A paddle antenna must stand out sideways at the rear corner of a field robot, and a moving cover is in the way.

Datum: x = 0 is the antenna's seat, y = 0 the robot's rear wall, z = 0 the antenna's height. The antenna points to −x with its axis at y 34. It weighs 0.15 kg, is 290 long and has its centre of mass 130 from the seat. Its base is 22 across. An M12 stud, 12 long, takes a nut 21 across corners.

The wall offers two M5 threads at x 104 and 126, z 0. Everything at x below 71 passes over a cover whose face stands at y 12. The cover slides up and down there and must never touch. Its top edge travels from z −73 to z 327, within reach of hands.

Outdoors, with 3 g shocks. We build 30 a year.

The bracket has to start beside the cover, step over it and come back to the antenna's axis. One strip of 4 mm 5052, 44 wide, does this with three bends of 5 mm inside radius.

The foot bears on the wall from x 91 to 138, with two 5.5 holes. The riser's face at x 82 stays 11 mm clear of the cover's end. The strip crosses at y 54 to 58. A 40 mm leg then returns to y 18, 6 mm short of the cover, with a 12.5 hole at y 34 for the stud. The nut fits between the cover and the crossing strip.

At the height that the brief gives, the bracket would be a finger trap. Its lower edge at z −22 would start 51 mm above the cover's top edge, and the two would then be driven past each other with 6 mm between. So we ask the wall's designer to put the two threads, and with them the antenna, 100 mm lower before the wall is cut. Measured from the antenna's new height, the cover's top edge travels from z 27 to z 427. The bracket ends at z 22, so it always stays at least 5 mm below that edge, and the edges never pass. Its shape is the same at either height, and the program's z = 0 is the antenna's new height.

The hole for the antenna's cable stays where it is, as 100 mm lower it would meet the emergency stop. The cable goes under the riser and up the wall beyond the foot, clear of the cover.

At 3 g the antenna twists the leg with 0.15 × 9.81 × 3 × 0.13 = 0.6 N m. That is about 3 MPa in a 44 × 4 section. A shock square to the wall loads the strip most where the foot begins, at x 91: 0.15 × 9.81 × 3 × 0.221 = 1.0 N m of bending, or about 8 MPa. 5052-H32 yields at about 190.

It is laser-cut and bent, then tumbled to take off the sharp edges.

CAD program (build123d, mm):

```python
"""Antenna bracket. Reaches round the side cover's rear corner; y = 0 lies on the rear fascia, and z = 0 is the antenna's height, 27 or more below the cover's top edge"""

from build123d import *

X, Y, Z = Vector(1, 0, 0), Vector(0, 1, 0), Vector(0, 0, 1)
ON_BASE = (Align.CENTER, Align.CENTER, Align.MIN)
CLEARANCE = {3: 3.4, 4: 4.5, 5: 5.5, 6: 6.6}
SHEET, BEND_R = 2, 2
ANTENNA_HOLE = 12.5
SIDE_ANTENNA_OUT = 34
BRACKET_T, BRACKET_W, BRACKET_REACH, BRACKET_FOOT, BRACKET_DEPTH, BRACKET_LEG = 4, 44, 82, 56, 58, 40
BRACKET_SCREWS = (BRACKET_REACH + 22, BRACKET_REACH + 44)


def holes(mouths, way, d, depth):
    with Locations(*[Plane(Vector(mouth), z_dir=way) for mouth in mouths]):
        Cylinder(d / 2, depth, align=ON_BASE, mode=Mode.SUBTRACT)


def span(size):
    return -size / 2, size / 2


def folded(points, thickness=SHEET, radius=BEND_R):
    """The section of bent sheet: the points run along one face, and the metal lies to their left."""
    line = [Vector(p) for p in points]
    ways = [(b - a).normalized() for a, b in zip(line, line[1:])]
    lefts = [Vector(-w.Y, w.X) for w in ways]
    other = [p + (m + n) * (thickness / (1 + m.dot(n))) for p, m, n in zip(line, [lefts[0], *lefts], [*lefts, lefts[-1]])]
    with BuildSketch(mode=Mode.PRIVATE) as section:
        Polygon(*line, *other[::-1], align=None)
        for k in range(1, len(line) - 1):
            outer, inner = (line[k], other[k]) if ways[k - 1].cross(ways[k]).Z > 0 else (other[k], line[k])
            fillet(section.vertices().sort_by_distance(outer)[0], radius + thickness)
            fillet(section.vertices().sort_by_distance(inner)[0], radius)
    return section.sketch


def along_z(sketch, zs, mode=Mode.ADD):
    extrude(Plane.XY.offset(zs[0]) * sketch, zs[1] - zs[0], dir=Z, mode=mode)


path = [(BRACKET_REACH + BRACKET_FOOT, BRACKET_T), (BRACKET_REACH + BRACKET_T, BRACKET_T), (BRACKET_REACH + BRACKET_T, BRACKET_DEPTH), (0, BRACKET_DEPTH), (0, BRACKET_DEPTH - BRACKET_LEG)]
with BuildPart() as part:
    along_z(folded(path, BRACKET_T, BRACKET_T + 1), span(BRACKET_W))
    holes([(x, 0, 0) for x in BRACKET_SCREWS], Y, CLEARANCE[5], BRACKET_T)
    holes([(0, SIDE_ANTENNA_OUT, 0)], X, ANTENNA_HOLE, BRACKET_T)

result = part.part
```
